In a driverless pallet truck this part hangs the steered drive unit from the frame and holds the parts that turn and measure it. Positions are in mm from the steering axis, x across and y rearward.

- It is welded between side plates at x = ±235 and to a cross wall at y = 165.
- Below it, at 310 above the floor, comes a slewing ring. Its fixed ring is 217.9 across, with eight M10 threads on a 188 circle.
- The traction motor, with a 110 square flange, is lowered through from above.
- The steering motor (60 pilot, M6 on a 72 square) sits at x = 165. The angle encoder (58 pilot, M6 on a 60 square) sits at x = −165. Both mesh with the ring's teeth.
- Two 20 mm stop pins hang at (144, 61) and (−102, −118). An M12 x 1 switch sits at y = 125.
- The wheel loads it with 5.9 kN upward and at most 3.0 kN level at the floor.
- 20 a year.

Gear mesh decides how this plate is made. Ring, motor and encoder must keep their 165 mm centres, and welding pulls a plate out of shape. The blank is therefore laser cut from S235 and welded in first. The ring's seat, 218 mm across and 2 mm deep, and both pilots are then cut in one set-up.

The 160 mm bore lets the motor's flange through; with rounded corners it measures about 147 mm across. That bore also makes the weakest section. Treated as a beam between the side plates, the bridge sees 5.9 kN x 0.47 m / 4 = 0.69 kNm from the wheel load and 3.0 kN x 0.32 m / 2 = 0.48 kNm from the push at the floor. Beside the bore and the switch's hole 133 mm of plate is left, and the ring's seat thins 58 mm of that from 20 to 18 mm, which gives a section modulus of 7.6 cm³. That is about 155 MPa at peak, against a yield of 225 MPa at this thickness.

The stop pins' holes are reamed to 19.97 mm, so the pins hold by their press fit. The M6 holes and the M12 x 1 hole are tapped through.

CAD program (CadQuery, mm):

```python
"""Bridge. Its origin is on the steering axis in the top face, 330 above the floor; Z points up."""

from math import asin, cos, degrees, radians, sin
import cadquery as cq

TOWER_X = 235
BRIDGE_T = 20
BRIDGE_FRONT = 100
BULKHEAD_Y = 405
STEER_Y = 240
MODULE = 2.5
RING_TEETH = 112
PINION_TEETH = 20
RING_BORE, RING_INNER_PCD, RING_RACE, RING_OUTER_PCD = 160, 188, 218, 250
RING_SEAT = 2
STEER_PILOT = 60
ENCODER_PILOT = 58
STOP_LUG, STOP_LUG_ANGLE, STOP_PIN, STOP_PIN_PCD, STEER_STOP = (159, 24), 126, (20, 65), 312, 95  # a lug on the steered drive unit, 24 wide, meets a pin at 95 degrees each way
STOP_PIN_SEAT = 19.97
PINION_X = MODULE * (RING_TEETH + PINION_TEETH) / 2
CLEAR = {3: 3.4, 4: 4.5, 5: 5.5, 6: 6.6, 8: 9, 10: 11}  # ISO 273


def grid(width, length, x=0):
    return [(x + i * width / 2, j * length / 2) for i in (-1, 1) for j in (-1, 1)]


def circle_of(diameter, angles):
    return [(diameter / 2 * cos(radians(a)), diameter / 2 * sin(radians(a))) for a in angles]


CENTRE_SWITCH = (0, RING_OUTER_PCD / 2)
EIGHT = [22.5 + 45 * k for k in range(8)]
RING_TOP_SEATS = circle_of(RING_INNER_PCD, EIGHT)
STOP_SWING = STEER_STOP + degrees(asin((STOP_LUG[1] + STOP_PIN[0]) / STOP_PIN_PCD))
STOP_PINS = circle_of(STOP_PIN_PCD, (STOP_LUG_ANGLE - STOP_SWING, STOP_LUG_ANGLE + STOP_SWING))
STEER_MOTOR, ANGLE_ENCODER = (PINION_X, 0), (-PINION_X, 0)
STEER_SEATS, ENCODER_SEATS = grid(72, 72, PINION_X), grid(60, 60, -PINION_X)

ring_seat = cq.Workplane("XY", origin=(0, 0, -BRIDGE_T)).circle(RING_RACE / 2).extrude(RING_SEAT)

plate = (
    cq.Workplane("XY")
    .moveTo(0, (BRIDGE_FRONT + BULKHEAD_Y) / 2 - STEER_Y)
    .rect(2 * TOWER_X, BULKHEAD_Y - BRIDGE_FRONT)
    .extrude(-BRIDGE_T)
    .cut(ring_seat)
    .faces(">Z")
    .workplane(origin=(0, 0, 0))
    .pushPoints([(0, 0)]).hole(RING_BORE)
    .pushPoints([STEER_MOTOR]).hole(STEER_PILOT)  # H7
    .pushPoints([ANGLE_ENCODER]).hole(ENCODER_PILOT)  # H7
    .pushPoints(STOP_PINS).hole(STOP_PIN_SEAT)
    .pushPoints(RING_TOP_SEATS).hole(CLEAR[10])
    .pushPoints(STEER_SEATS + ENCODER_SEATS).hole(6)
    .pushPoints([CENTRE_SWITCH]).hole(12)
)

result = plate
```
